Rear closure of the air-valve box on a robot's elbow, taken off to reach the valves. Positions are from the centre of the box's rear, seen from behind the arm.

- The box is 210 mm wide and 150 high outside.
- Six M4 threads stand at 0 and 93 to either side, 64 above and 64 below centre.
- Two 6 mm valve cables enter by one M20 gland, and a 6 mm air hose by an M12 bulkhead fitting. Both come up from beneath the box.
- The valves on their block stand 16 mm inside. They span 19 mm to the right and 23 to the left, between 21 and 49 below centre.
- The cables loop up inside to the valves' coils; the hose runs forward past the block.
- Splash and chips, no pressure.
- 1,500 a year.

As a flat cover with no load but its fittings, this can be plain DC01 sheet, 2 mm thick, laser-cut to the box's 210 x 150 with 3 mm corners. Six 4.5 mm holes match the threads.

The choice lies in where the lines enter. They arrive from beneath, so both holes sit low, 43 and 47 mm below centre, and the lines outside stay short. The valves are only 16 mm behind the lid, too close for a line to turn, so neither hole lies in front of them. The gland's 20.5 mm hole is 60 mm to the left, where the cables have the full depth of the box to loop in. The fitting's 12.5 mm hole is 26 mm to the right, so the hose passes 4 mm beside the valves and bends round their block. Powder coating keeps rust off.

The model, in build123d:

```python
"""Valve box lid.

x points forward, y to the left and z up; the centre of the box's rear lies at (-122, -2, 157).
"""

import math
from collections import namedtuple
from build123d import *

CLEARANCE = {3: 3.4, 4: 4.5, 5: 5.5, 6: 6.6, 8: 9, 10: 11, 12: 13.5}  # ISO 273, medium
COUNTERBORE = {3: 6, 4: 8, 5: 9.5, 6: 11, 8: 15, 10: 19, 12: 20}
LEAD_IN = 0.5  # chamfer on seats, pilots and shaft ends
SQUEEZED, GROOVE_W = 0.8, {1.5: 2, 2: 2.5}  # an O-ring's room as a share of its cord; cord: width of its groove
MARK_W = 1
DRILL_POINT = 140
SHEET = 2
WAYS = {"+X": (1, 0, 0), "-X": (-1, 0, 0), "+Y": (0, 1, 0), "-Y": (0, -1, 0), "+Z": (0, 0, 1), "-Z": (0, 0, -1)}
Holes = namedtuple("Holes", "kind way level spots steps pitch", defaults=[0])
Step = namedtuple("Step", "d depth fit", defaults=[""])  # fit: a seat's tolerance


def at_angles(across, angles, centre=(0, 0)):
    return [(centre[0] + across / 2 * math.cos(math.radians(a)), centre[1] + across / 2 * math.sin(math.radians(a))) for a in angles]


def grid(first, second):
    return [(a, b) for a in first for b in second]


def box(a0, a1, b0, b1):
    return [(a0, b0), (a1, b0), (a1, b1), (a0, b1)]


def clear(way, level, spots, size, depth, sunk=0):
    return Holes("drill", way, level, spots, [*([Step(COUNTERBORE[size], sunk)] if sunk else []), Step(CLEARANCE[size], depth + 0.5)])


def drilled(way, level, spots, d, depth):
    return Holes("drill", way, level, spots, [Step(d, depth)])


CENTRE = (0, 0)
BOX_Z = (82, 232)
BOX_X = (-122, 22)
BOX_Y = (-107, 103)
LID_SCREWS = grid((BOX_Y[0] + 12, sum(BOX_Y) / 2, BOX_Y[1] - 12), (BOX_Z[0] + 11, BOX_Z[1] - 11))
LID_GLAND = (58, 114)
LID_AIR = (-28, 110)


def point(axis, level, a, b):
    return {"X": (level, a, b), "Y": (a, level, b), "Z": (a, b, level)}[axis[-1]]


def seat(way, level, spot=CENTRE, spin=0):
    """The place of a piece that stands on a face, with its z along the way."""
    return Plane(point(way, level, *spot), x_dir=(0, 1, 0) if way[1] == "X" else (1, 0, 0), z_dir=WAYS[way]).location * Rot(0, 0, spin)


def plane(axis, level):
    return {"X": Plane.YZ, "Y": Plane.XZ, "Z": Plane.XY}[axis].offset(-level if axis == "Y" else level)


def outline(axis, level, points, radius=0):
    """A sketch of a polygon with round corners; a third number in a point is that corner's own radius."""
    with BuildSketch(plane(axis, level)) as sketch:
        Polygon(*[p[:2] for p in points], align=None)
        radii = [p[2] if len(p) > 2 else radius for p in points]
        for r in sorted(set(radii) - {0}):
            fillet([sketch.vertices().sort_by_distance((*p[:2], 0))[0] for p, own in zip(points, radii) if own == r], r)
    return sketch.sketch


def prism(axis, start, end, points, radius=0, mode=Mode.ADD):
    extrude(outline(axis, min(start, end), points, radius), abs(end - start), dir=WAYS["+" + axis], mode=mode)


def spin(points, radius=0, mode=Mode.ADD):
    """Revolves (r, z) points about z."""
    revolve(outline("Y", 0, points, radius), Axis.Z, mode=mode)


def wrap(circles, by=0):
    """Start, middle and end of each arc of a line that is wrapped round the circles, so far outside them."""
    if len(circles) == 1:
        circles, normals = circles * 2, [0, 180]
    else:
        normals = [math.degrees(math.atan2(q[1] - p[1], q[0] - p[0]) - math.acos((p[2] - q[2]) / math.dist(p[:2], q[:2]))) for p, q in zip(circles, circles[1:] + circles[:1])]
    return [at_angles(2 * (r + by), [first, first + (last - first) % 360 / 2, last], (a, b)) for (a, b, r), first, last in zip(circles, normals[-1:] + normals, normals)]


def wrapped(axis, level, circles, by=0):
    arcs = wrap(circles, by)
    with BuildSketch(plane(axis, level)) as sketch:
        with BuildLine():
            for arc, following in zip(arcs, arcs[1:] + arcs[:1]):
                ThreePointArc(*arc)
                if len(circles) > 1:
                    Line(arc[-1], following[0])
        make_face()
    return sketch.sketch


def band(way, level, circles, inner, outer, height):
    """A closed strip that follows the wrapped line."""
    with BuildPart() as strip:
        extrude(wrapped(way[1], level, circles, outer), height, dir=WAYS[way])
        extrude(wrapped(way[1], level, circles, inner), height, dir=WAYS[way], mode=Mode.SUBTRACT)
    return strip.part


def engraving(mark):
    with BuildPart() as line:
        extrude(wrapped(mark.way[1], mark.level, [(*spot, MARK_W / 2) for spot in (mark.start, mark.end)]), mark.depth, both=True)
    return line.part


def drill(*patterns):
    cuts = [band(g.way, g.level, g.circles, -GROOVE_W[g.cord] / 2, GROOVE_W[g.cord] / 2, -SQUEEZED * g.cord) for g in patterns if g.kind == "groove"]
    cuts += [engraving(mark) for mark in patterns if mark.kind == "mark"]
    for holes in [h for h in patterns if isinstance(h, Holes)]:
        points, top = [(0, 0)], 0
        for d, depth, lead in holes.steps:
            points += [(d / 2 + LEAD_IN, -top), (d / 2, -top - LEAD_IN)] if lead else [(d / 2, -top)]
            points.append((d / 2, -depth))
            top = depth
        tip = 0 if holes.kind == "bore" else d / 2 / math.tan(math.radians(DRILL_POINT / 2))
        with BuildPart() as hole:
            spin(points + [(0, -top - tip)])
        cuts += [seat(holes.way, holes.level, spot) * hole.part for spot in holes.spots]
    if cuts:
        add(cuts, mode=Mode.SUBTRACT)


LID_X = BOX_X[0] - SHEET
LID_HOLES = [clear("-X", LID_X, LID_SCREWS, 4, SHEET), drilled("-X", LID_X, [LID_GLAND], 20.5, SHEET), drilled("-X", LID_X, [LID_AIR], 12.5, SHEET)]

with BuildPart() as lid:
    prism("X", LID_X, BOX_X[0], box(*BOX_Y, *BOX_Z), 3)
    drill(*LID_HOLES)

result = lid.part
```
